In a toy's drive, a ratchet disc must turn with a 4 mm axle yet slide 1 mm along it against a spring. This piece carries disc and spring, and is the axle's bearing journal. Distances run from the retaining clip against which it ends:

- housing bearing, bore 6.5 mm: 1.4 to 5.6 mm
- round chamber, 16.4 mm wide: from 5.6 mm
- axle's flat, 1.5 mm off centre: up to 9.8 mm
- back of the disc: 15.6 mm
- face of a gear that turns separately: 17.6 mm

The disc is 12 mm across and 2 mm thick, with three lugs 3 mm wide that reach 15.2 mm across. Its teeth bear at a radius of 4.7 mm. The spring is 11.6 mm outside, 8.2 mm long when fitted, and pushes with 7 N. Torque is 0.08 N m, at worst 0.135. 100,000 a year.

The disc must slide while it carries torque, so friction at its drive matters most. At the axle's 2 mm radius, 0.08 N m is 40 N, and with a friction of 0.2 the resulting 8 N would hold the disc against its 7 N spring. At the lugs, about 7 mm out, it is under 12 N and 2.4 N.

The hub is therefore a cup, 15.6 mm across, with three slots in its rim. They are 3.2 mm wide and 2.7 mm deep, so their ends stop the disc after 1 mm. The spring sits inside on the cup's floor, around a short stub. The rim ends 0.3 mm short of the gear.

Behind the floor follows a 6.4 mm journal, 5.8 mm long, up to the clip. A D-shaped bore of 4.06 mm slides onto the axle by hand and takes the torque on its flat.

Moulded acetal suits the dry journal and the sliding lugs. Cup and slots open one way, so the mould needs no slide.

The part in FreeCAD (millimetres):

```python
"""Clutch hub. A cup that holds the spring. The lugs of the ratchet disc, here called the dog, slide in three slots of its rim, and stop on their ends.
z = 0 is the cup's floor, and z runs toward the clip, which is at z = 7.4: a place's distance from the clip is 7.4 - z."""

import math
import FreeCAD as App
import Part
from FreeCAD import Vector

UP = Vector(0, 0, 1)
DRAFT = 0.7
LEAST_DRAFT = 0.55
LEAD = 0.3
AXLE_D = 4
AXLE_FLAT = 1.5
AXLE_ROUND = 5.6
SLIP = 0.06
CLIP_Y = 15.4
LEVELS = ((2.2, 5.4), (5.9, 8.3), (8.8, 11.2))
JOURNAL = 6.4
BUSH_FLANGE = (9, 1.6)
DOG_D = 12
DOG_THICK = 2
DOG_TRAVEL = 1
CUP_D, DOG_LUGS, DOG_LUG = 15.6, 3, 3  # the dog's lugs slide in the rim of the hub's cup, further out than its teeth bear
CLUTCH_SPRING = (11.6, 0.8, 8.2)
CLUTCH_END = LEVELS[0][0] - DOG_THICK - CLUTCH_SPRING[2]


def turned(z0, *profile):
    """A round body on the z axis, through (diameter, distance above z0) pairs."""
    points = [Vector(0, 0, z0 + profile[0][1]), *(Vector(d / 2, 0, z0 + z) for d, z in profile), Vector(0, 0, z0 + profile[-1][1])]
    return Part.Face(Part.makePolygon(points + points[:1])).revolve(Vector(0, 0, 0), UP, 360)


def drafted(d, length, draft=DRAFT):
    return d + 2 * length * math.tan(math.radians(draft))


def pilot(z0, d, depth, true_at=3):
    """A drafted hole with a lead-in, up from z0; d holds at the depth true_at."""
    return turned(z0, (d + 2 * LEAD, 0), *((drafted(d, true_at - z, LEAST_DRAFT), z) for z in (LEAD, depth)))


def block(x0, x1, y0, y1, z0, z1):
    return Part.makeBox(x1 - x0, y1 - y0, z1 - z0, Vector(x0, y0, z0))


def d_bore(z0, z1, round_for=0.1):
    """A slip fit on the axle, from a round mouth at z0 up to z1, with its flat on +y."""
    d = AXLE_D + SLIP
    mouth = turned(z0, (d + 2 * LEAD, 0), (drafted(d, round_for, LEAST_DRAFT), LEAD), (d, LEAD + round_for), (2 * AXLE_FLAT - 0.2, 0.9 + round_for))
    z, flat = z0 + round_for, AXLE_FLAT + SLIP / 2
    x = math.sqrt((d / 2) ** 2 - flat ** 2)
    left, right = Vector(-x, flat, z), Vector(x, flat, z)
    profile = Part.Wire([Part.Arc(left, Vector(0, -d / 2, z), right).toShape(), Part.LineSegment(right, left).toShape()])
    return Part.Face(profile).extrude(Vector(0, 0, z1 - z)).fuse(mouth)


def dog_lugs(z, high, more=0):
    lug = block(DOG_D / 2 - 1, CUP_D / 2 - 0.2 + 9 * more, -DOG_LUG / 2 - more, DOG_LUG / 2 + more, z, z + high)
    return [lug.rotated(Vector(0, 0, 0), UP, 360 * k / DOG_LUGS) for k in range(DOG_LUGS)]


def bush(sleeve_d, sleeve_long, flange_d, end):
    """A journal of the drive axle, which ends against a clip; z = 0 is the flange's inner face."""
    flange = BUSH_FLANGE[1]
    return turned(0, (drafted(sleeve_d, -sleeve_long), -sleeve_long), (sleeve_d, 0), (flange_d, 0), (flange_d, flange), (JOURNAL, flange),
                  (JOURNAL - 0.11, end - LEAD), (JOURNAL - 2 * LEAD, end))


deep, stub, bore = CLUTCH_SPRING[2] + DOG_THICK - LEAD, -CLUTCH_END - AXLE_ROUND - 0.4, DOG_D + LEAD
hub = bush(JOURNAL + 0.6, stub, CUP_D, CLIP_Y + CLUTCH_END)
cup = turned(0, (CUP_D, 0), (drafted(CUP_D, -deep), -deep)).cut(pilot(-deep, bore, deep, deep))
hub = hub.fuse(cup).removeSplitter()
for lug in dog_lugs(-deep, deep - CLUTCH_SPRING[2] + DOG_TRAVEL, 0.1):
    hub = hub.cut(lug)
hub = hub.cut(d_bore(-stub, CLIP_Y + CLUTCH_END))

result = hub.removeSplitter()
Part.show(result)
```
